- Stands on the turntable of a free-standing robot arm and anchors the rod that keeps its tool level.
- Datum: distances behind the turning axis, heights above the turntable.
- Rod pin: M4 end, 34 mm behind, 90 mm up. It pulls up to 25 N forward. The rod swings 0.5 mm beside the post's face.
- Turntable: M3 screws from below, 29.5 and 36.7 mm behind. A lug ends at 24 mm.
- Board plate: front face 54.5 mm behind, M3 screws 12 and 58 mm up.
- Microswitch: two M2 screws 9.5 mm apart, centred 36.3 mm behind, 70 mm up.
- A screwdriver must pass across at 39.4 mm behind, 57.4 mm up. Leads must cross lower down.
- The arm tips forward under load, so weight here is welcome.
- Indoors; 300 a year.

Weight behind the axis helps the arm stand, so I choose S235 steel, laser-cut and blackened. The post is a flat plate in the plane of the rod's pull, where it is stiffest.

It is 5 mm thick, which leaves 1 mm beside the M3 threads tapped 7 mm into its bottom and back edges. The foot fills the space from the lug to the board plate, 30.5 mm. The rod's pull gives 25 N × 90 mm = 2.25 N m there. Tipping about the front edge, the rear screw takes about 150 N, which an M3 carries easily.

The head is rounded at 6.5 mm about the pin, leaving 4.5 mm round its M4 thread. A 14 × 26 mm slot lets the leads cross, and a 5 mm hole lets the screwdriver through. The switch's two holes are tapped M2 straight into the plate.

CAD program (CadQuery, mm):

```python
"""Level post. Anchors the lower levelling rod, and carries the shoulder's home switch and the board plate.

Drawn lying flat: x runs forward from the turning axis, y up from the bench, with the turntable's top at y = 30.
The rod swings beside the face at z = 5."""

import math
import cadquery as cq

SHOULDER_Z = 120
LEVEL_R = 34  # lower levelling pins, behind shoulder and elbow
THICK = 5
FACE_TAP = 7
TABLE_T = 6
TABLE_Z = 24
TABLE_TOP = TABLE_Z + TABLE_T
LUG_Y = 24
POST_FRONT, POST_BACK = -LUG_Y, -54.5
POST_SCREW_Y = (-29.5, -36.7)
POST_WINDOW, POST_WINDOW_AT = (14, 26), (-40, 62)  # wire way
POST_HEAD = 6.5
LEVEL_POST_TOP = 93.5
DRIVER_WAY_D = 5
LEVEL_POST_X = -16
TIP_R = 5
PLATE_SCREWS = ((LEVEL_POST_X + THICK / 2, 88), (LEVEL_POST_X + THICK / 2, 42))
SWITCH_HOLES = 9.5
SHOULDER_SWITCH_AT, ELBOW_SWITCH_AT = (-36.3, 100), (-44.1, 87.4)


def pair(middle, pitch):
    return [(middle[0] + s * pitch / 2, middle[1]) for s in (-1, 1)]


def tangent(a, b):
    """The ends of the straight side that runs anticlockwise from circle a to circle b, each (x, y, r)."""
    normal = math.atan2(b[1] - a[1], b[0] - a[0]) - math.acos((a[2] - b[2]) / math.dist(a[:2], b[:2]))
    return [(x + r * math.cos(normal), y + r * math.sin(normal)) for x, y, r in (a, b)]


ELBOW_SWITCH_SCREW = pair(ELBOW_SWITCH_AT, SWITCH_HOLES)[1]

tip = (POST_FRONT - TIP_R, SHOULDER_SWITCH_AT[1], TIP_R)
head = (-LEVEL_R, SHOULDER_Z, POST_HEAD)
tip_end, head_start = tangent(tip, head)
head_end, back_top = tangent(head, (POST_BACK, LEVEL_POST_TOP, 0))

post = (
    cq.Workplane("XY")
    .moveTo(POST_BACK, TABLE_TOP)
    .lineTo(POST_FRONT, TABLE_TOP)
    .lineTo(POST_FRONT, SHOULDER_SWITCH_AT[1])
    .tangentArcPoint(tip_end, relative=False)
    .lineTo(*head_start)
    .tangentArcPoint(head_end, relative=False)
    .lineTo(*back_top)
    .close()
    .extrude(THICK)
)

# the wire way, and the holes through the face
post = (
    post.faces(">Z")
    .workplane(origin=(0, 0, THICK))
    .pushPoints([POST_WINDOW_AT])
    .slot2D(POST_WINDOW[1], POST_WINDOW[0], 90)
    .cutThruAll()
    .pushPoints(pair(SHOULDER_SWITCH_AT, SWITCH_HOLES))
    .hole(2)
    .pushPoints([ELBOW_SWITCH_SCREW])
    .hole(DRIVER_WAY_D)  # a driver reaches the elbow switch's screw through this
    .pushPoints([(-LEVEL_R, SHOULDER_Z)])
    .hole(4)
)

# the tapped holes for the turntable and the board plate
table_taps = (
    cq.Workplane("XZ", origin=(0, TABLE_TOP, 0))
    .pushPoints([(y, THICK / 2) for y in POST_SCREW_Y])
    .circle(3 / 2)
    .extrude(-FACE_TAP)
)
plate_taps = (
    cq.Workplane("YZ", origin=(POST_BACK, 0, 0))
    .pushPoints([(z, THICK / 2) for _, z in PLATE_SCREWS])
    .circle(3 / 2)
    .extrude(FACE_TAP)
)

result = post.cut(table_taps).cut(plate_taps)
```
